Something must stop a 90 mm pivot pin from turning or sliding out of its lug, yet come off with a spanner when the axle is removed. The pin sticks out of the lug and has a slot cut across its top: 11 mm wide, starting 0.5 mm inside the lug's face, with a flat floor 35 mm above the pin's axis. The lug offers two M12 threads, 40 mm to each side of the axis and 68 above it. Friction in the greased bearings can twist the pin with at most 540 N m; it gets no end thrust. The place is wet and dirty under a cart. The need is 40 a year.

A flat bar dropped into the slot blocks both movements at once: its edge on the slot's floor stops turning, and its faces stop sliding.

I take 10 mm S235, which leaves 0.5 mm on each side in the slot. The plate is laser-cut, tumbled to take off the burrs, and zinc plated against the wet.

The slot's floor is about 56 mm wide. If the pin twists, it presses on one half of that, some 19 mm off centre: 540 N m / 19 mm is 28 kN. Over 28 x 10 mm this averages 100 MPa, with about 200 at the outer end, still below the yield of 235.

The outline is 130 x 55 with R5 corners. It puts 25 mm of metal beyond each bolt's centre at the ends and 22 above. The 13.5 mm holes let the lower edge be pushed down onto the floor before the bolts are tightened.

CAD program (OpenSCAD, mm):

```openscad
// Keeper plate.

$fn = 96;

PLATE_T = 10;  // the keeper's thickness
PIVOT_Z = 300;
PIVOT_D = 90;
KEEPER_DEPTH = 10;
KEEPER_L = 130;
KEEPER_H = 55;
KEEPER_R = 5;
KEEPER_BOLTS = 80;
KEEPER_Z = PIVOT_Z + PIVOT_D / 2 - KEEPER_DEPTH;  // its lower edge
KEEPER_BOLT_Z = KEEPER_Z + 33;
CLEAR_12 = 13.5;

// Round holes to cut from a sketch.
module holes(d, points) {
    for (p = points)
        translate(p) circle(d = d);
}

KEEPER_HOLES = [for (k = [-1, 1]) [k * KEEPER_BOLTS / 2, KEEPER_BOLT_Z - PIVOT_Z]];

module keeper() {
    linear_extrude(PLATE_T)
        difference() {
            translate([-KEEPER_L / 2, KEEPER_Z - PIVOT_Z])
                offset(r = KEEPER_R) offset(delta = -KEEPER_R)
                    square([KEEPER_L, KEEPER_H]);
            holes(CLEAR_12, KEEPER_HOLES);
        }
}

keeper();
```
